In a two-link printing arm, the first link rides up and down on a linear carriage and carries the belt drive of the elbow. Design that link's beam. Lengths are from its outer tip, heights from its centre line.

- Rear: a carriage with four M3 threads, 4 mm deep, on a 20 x 20 mm square centred at 186 mm; a 3 mm plate lies between.
- Front: two upright 8 mm shafts, at 28 and 137 mm, each in two bearing blocks at heights ±10 mm. Each block has M4 screws 42 mm apart and a foot 55 mm long.
- Rear, at +10 mm: a lift nut's block, M4 at 112 and 144 mm; a motor bracket 50 mm wide, M4 at 243 and 273 mm.
- Underneath: a switch plate, M4 at 56 and 69 mm.
- Tip: two M5 screws at ±10 mm; one takes a 5 N pull.
- The second shaft and the motor must slide lengthwise to tension two belts.
- Hanging load at the first shaft: 5 N, reaching 152 mm further.
- Yearly need: 500.

Almost every neighbour sits 10 mm above or below the centre line, and two of them must slide. A 20 x 40 V-slot profile stood on edge has its slots at exactly those heights, so belts are tensioned by sliding blocks and motor along them. Upright, the 40 mm depth also works against the hanging load.

The bar is aluminium 6063-T6, sawn to 296 mm. The motor bracket ends at 283 mm, which leaves 13 mm for tensioning.

The carriage needs fixed holes: four of 3.4 mm, at 176 and 196 mm from the tip, drilled through from front slot to rear. The 5.5 mm screw heads pass the 6.2 mm slot and seat on its floor, 13.9 mm from the rear face. An M3 x 20 screw then reaches 20 - 13.9 - 3 = 3.1 mm into the carriage's 4 mm threads.

At the tip, both cores of the profile are tapped M5, 10 mm deep. The bar is anodised black.

The part in build123d (millimetres):

```python
"""Upper arm. Its z runs along the bar from the outer tip, its x is up from the centre line, and its front looks to +y."""

from build123d import *

GRID, BAR_R, CORE_D = 20, 1.5, 4.2
HALF = GRID / 2
SLOT = [(4.5, 0), (3.1, 1.4), (3.1, 1.8), (5.5, 1.8), (5.5, 3.4), (2.85, 6.1)]  # half width, depth
VOID = [(2.9, 8.2), (2.9, 6.05), (6.1, 2.85)]  # a quarter of the middle cell of a 20 x 40
ARM_L = 296
M3_CLEAR = 3.4
ARM_X = -176
TIP_THREAD = 10  # both cores of the arm's tip are tapped M5
CARRIAGE_HOLES = [(x, z) for x in (-HALF, HALF) for z in (-HALF, HALF)]
UP = (Align.CENTER, Align.CENTER, Align.MIN)
Y = Vector(0, 1, 0)
Z = Vector(0, 0, 1)


def toward(at, way):
    """A place at a point, with its z along the way."""
    return Location(Plane(at, z_dir=way))


def outline(points, plane=Plane.XY, radius=0):
    with BuildSketch(plane) as sketch:
        with BuildLine():
            Polyline(points, close=True)
        make_face()
        if radius:
            fillet(sketch.vertices(), radius)
    return sketch.sketch


def mirrored(half):
    """The whole of an outline that is symmetric about x = 0."""
    return half + [(-x, y) for x, y in reversed(half) if x]


def hole(at, way, d, depth, lead_in=0):
    with Locations(toward(at, way)):
        Cylinder(d / 2, depth, align=UP, mode=Mode.SUBTRACT)
        if lead_in:
            Cone(d / 2 + lead_in, d / 2, lead_in, align=UP, mode=Mode.SUBTRACT)


def profile(cells):
    """Section of a 20 x 20 (one cell) or a 20 x 40 (two cells, along x)."""
    slot = outline([(w, HALF - d) for w, d in mirrored(SLOT)])
    void = outline(mirrored(VOID + [(x, -y) for x, y in reversed(VOID)]))
    with BuildSketch() as sketch:
        RectangleRounded(cells * GRID, GRID, BAR_R)
        for x, turns in [(0, (0, 90, 180, 270))] if cells == 1 else [(-HALF, (0, 90, 180)), (HALF, (180, 270, 0))]:
            with Locations((x, 0)):
                Circle(CORE_D / 2, mode=Mode.SUBTRACT)
                for angle in turns:
                    add(slot, rotation=angle, mode=Mode.SUBTRACT)
        if cells == 2:
            add(void, mode=Mode.SUBTRACT)
    return sketch.sketch


ARM_HOLES = [(z, HALF + x - ARM_X) for x, z in CARRIAGE_HOLES]  # across and along the bar

with BuildPart() as part:
    extrude(profile(2), ARM_L, dir=Z)
    for across, along in ARM_HOLES:
        hole((across, -HALF, along), Y, M3_CLEAR, GRID)
    for across in (-HALF, HALF):
        hole((across, 0, 0), Z, 5, TIP_THREAD)

result = part.part
```
